Behind its two driven wheels, a 300 g toy robot leans on one small roller. The roller's axis is fixed across the toy, 5 mm above the floor, on a steel pin of 2 mm diameter between two cheeks at least 8.2 mm apart. It carries up to about 2 N. The toy drives straight at 0.2 m/s but also spins on the spot, and then the roller is dragged sideways over wood, tile or table tops. It gets dust and no care. 200,000 are needed a year.

The axis height makes the roller 10 mm in diameter. The real question is the sideways drag: a rubber tyre would grip and hold the toy back in a spin. Hard, smooth acetal skids easily and also runs on the steel pin without grease.

The tread is crowned by 0.9 mm, so it touches the floor near its middle and has no sharp edge to catch in a joint between tiles. Width is 7.6 mm, at least 0.3 mm clear of each cheek. The bore is 2.2 mm, loose enough on the pin to keep turning with some dust in it.

The mould parts at the crown, where each half draws freely. The gate can't sit on the tread, so it goes in a side face, in a well 0.5 mm deep. Its stub ends 0.15 mm below the face and can't rub on the cheek.

CAD program (CadQuery, mm):

```python
"""Follower, drawn with its axis along z and its middle at the origin."""

import math
import cadquery as cq

GATE_RING, GATE_SUNK, GATE_STUB = 0.5, 0.5, 0.35  # a gate on a running face lies in a well, so that its stub stays under the face
FOLLOWER_D = 10
FOLLOWER_W = 7.6
FOLLOWER_BORE, FOLLOWER_GATE_R, FOLLOWER_GATE_D = 2.2, 2.65, 1.5


def slope(degrees):
    return math.tan(math.radians(degrees))


def gate_well(x, y, face, d):
    """The well round a gate's stub, in a face across z."""
    floor = face - GATE_SUNK
    r = d / 2 + GATE_RING
    well = cq.Solid.makeCone(r, r + GATE_SUNK * slope(3), GATE_SUNK, cq.Vector(x, y, floor))
    stub = cq.Workplane("XY", origin=(x, y, floor)).circle(d / 2).extrude(GATE_STUB)
    return cq.Workplane(obj=well).cut(stub)


r, w = FOLLOWER_D / 2, FOLLOWER_W / 2
roller = (
    cq.Workplane("XZ")
    .moveTo(r - 0.9, -w)
    .threePointArc((r, 0), (r - 0.9, w))
    .lineTo(FOLLOWER_BORE / 2, w)
    .lineTo(FOLLOWER_BORE / 2, -w)
    .close()
    .revolve(360, (0, 0), (0, 1))
    .cut(gate_well(FOLLOWER_GATE_R, 0, w, FOLLOWER_GATE_D))
)

result = roller
```
